A robot's balancer pulls on the arm through this rod. The pull swings between 11.6 and 22 kN with a stroke of 221 mm, and never turns to a push.

Measure from the end face of the cast eye at the front. The eye has an M24 × 2 thread, 34 mm deep. At the rear, a piston with a 25 mm bore has its front face 496 mm from zero and its nut seat at 529 mm. The M24 × 2 lock nut is 29 mm high. Two bronze bushes, about 38.04 mm in bore once pressed in, and a wiper run on the rod between 17 and 381 mm. Spatter and dust reach the front part. Lubrication comes from graphite in the bushes. One per robot, 1,500 robots a year.

Pure tension and a long sliding surface point to a straight turned bar. I take 42CrMo4, threaded at both ends, then ground and hard-chromed against spatter and wear.

The sliding part is ground to 37.91 mm. Chrome of 15 µm brings it to 37.94 mm, which leaves about 0.1 mm in the bushes. It runs the full 496 mm between eye and piston, so bushes and wiper stay on chrome at both ends of the stroke.

At the rear the bar steps down to 24 mm. The piston rests against that shoulder, and the thread reaches 561 mm, past the top of the nut. At the front, 30 mm enters the eye, with a 21 mm undercut so that the shoulder seats fully. That undercut is the weakest section: 22,000 N / 346 mm² = 64 MPa before any notch effect, low enough for a varying pull.

The model, in CadQuery:

```python
"""Rod, along Z with its front end up. The end face of the eye, from which the brief measures to the rear, lies at Z = -75."""

import cadquery as cq

SPRING_STEP = 10
ROD_D = 38
ROD_GROUND_D = ROD_D - 0.09  # its hard chrome brings it to e7, which runs free in the bushes once they are pressed in
EYE_SHANK = -75
PISTON_FACE = -601
NUT_SEAT = -604
SPRINGS = [(21, 246, 7.9, 750, "right"), (17, 194, 9.3, 690, "left"), (13, 150, 11.4, 640, "right")]
SPRING_STEPS = len(SPRINGS) * SPRING_STEP
PISTON_HUB = PISTON_FACE + SPRING_STEPS
EYE_THREAD = 30
ROD_END = NUT_SEAT - 32

result = (
    cq.Workplane("XY", origin=(0, 0, PISTON_HUB))
    .circle(ROD_GROUND_D / 2)
    .extrude(EYE_SHANK - PISTON_HUB)
    .edges("%CIRCLE")
    .chamfer(0.4)
    # undercut and thread for the eye
    .faces(">Z")
    .workplane()
    .circle(10.5)
    .extrude(4)
    .faces(">Z")
    .workplane()
    .circle(12)
    .extrude(EYE_THREAD - 4)
    .faces(">Z")
    .edges()
    .chamfer(1.5)
    # spigot for the piston and its nut
    .faces("<Z")
    .workplane()
    .circle(12)
    .extrude(PISTON_HUB - ROD_END)
    .faces("<Z")
    .edges()
    .chamfer(1.5)
)
```
